The cover of a disinfection robot needs a vent at the rear, so that warm, damp air can leave. Design the piece that fills the opening: 160 mm wide, 32 mm high, corners 5 mm, in a 3 mm wall.

The wall isn't flat. It leans inwards by 1.6° going up, and falls away by 1.2° to each side of a slight upright ridge in the opening's middle. From the opening's upper edge it begins to curve forwards with a radius of 32 mm. The ridge is a bonded seam, and the cut edges are rough and should be hidden.

At least 13 cm² must stay open, but no finger may get in. No fan blows through it. We need 300 a year and have no tooling money for it.

A face that leans, has a ridge and starts to curve would need a shaped mould. Printing in nylon powder follows it at no extra cost and needs no tool.

A lip 1.5 mm thick lies on the cover and overlaps the opening by 7 mm all round, which hides the cut edge and gives the adhesive a seat. Behind it a plug with 0.3 mm of play on each side centres the grille. It reaches 1 mm past the 3 mm wall.

Twelve slots of 34 x 4 mm stand in three rows. A finger can't enter 4 mm. Each slot opens 133 mm², together 16 cm². The bars between the rows are 4 mm high and as deep as the plug, so they are stiff enough for handling. The slots run straight through, so loose powder is easily blown out.

The part in build123d (millimetres):

```python
"""Air grille. A slotted plug with a lip that follows the rear of the body.

Drawn at its place on the robot: z = 0 is the floor, and the rear is -x. The middle of the opening lies at x = -179.6, y = 0, z = 744, on the wall's outside.
"""

import functools
import math
from build123d import *

CREASE_Z = 478
BODY_L, BODY_TOP = 374, 792  # at the seam
BODY_W, BODY_WALL = 300, 3
BODY_LEAN, BODY_CORNER, BODY_EDGE = 1.6, 32, 14
BODY_DRAFT = 1.2  # the body is too deep to form whole: two drafted halves, bonded
GRILLE, GRILLE_CORNER, GRILLE_Z, GRILLE_LIP, GRILLE_T, GRILLE_SLOT = (160, 32), 5, 744, 7, 1.5, (34, 4)  # the cover's vent at the rear


def tan(degrees):
    return math.tan(math.radians(degrees))


def body_half_length(z):
    return BODY_L / 2 - (z - CREASE_Z) * tan(BODY_LEAN)


@functools.cache
def body_solid(side, inset, past=0):
    """One half of the body as a solid, closed some way below the crease; past carries it on beyond the seam."""
    foot = CREASE_Z - BODY_CORNER - 4
    with BuildPart() as solid:
        for y in (-past, BODY_W / 2 - inset):
            less = inset + y * tan(BODY_DRAFT)
            low, high = foot + less, BODY_TOP - less
            with BuildSketch(Plane.XZ.offset(-side * y)) as outline:
                Polygon(*[(s * (body_half_length(z) - less), z) for s, z in ((1, low), (1, high), (-1, high), (-1, low))], align=None)
                fillet(outline.vertices(), BODY_CORNER - less)
        loft(ruled=True)
        fillet(solid.edges().group_by(Axis.Y)[-1 if side > 0 else 0], BODY_EDGE - inset)
    return solid.part


def grille_prism(grow):
    with BuildPart() as prism:
        with BuildSketch(Plane.YZ.offset(-BODY_L / 4)):
            with Locations((0, GRILLE_Z)):
                RectangleRounded(GRILLE[0] + 2 * grow, GRILLE[1] + 2 * grow, GRILLE_CORNER + grow)
        extrude(amount=-BODY_L / 2)
    return prism.part


with BuildPart() as half:
    add(body_solid(1, -GRILLE_T) & grille_prism(GRILLE_LIP))
    add(body_solid(1, 0, 8), mode=Mode.SUBTRACT)
    add((body_solid(1, -GRILLE_T / 2) & grille_prism(-0.3)) - body_solid(1, BODY_WALL + 1, 8))
    with BuildSketch(Plane.YZ):
        with Locations((GRILLE[0] / 4 - 1, GRILLE_Z)):
            with GridLocations(GRILLE_SLOT[0] + 4, 2 * GRILLE_SLOT[1], 2, 3):
                SlotOverall(*GRILLE_SLOT)
    extrude(amount=-BODY_L, mode=Mode.SUBTRACT)
    mirror(about=Plane.XZ)

result = half.part
```
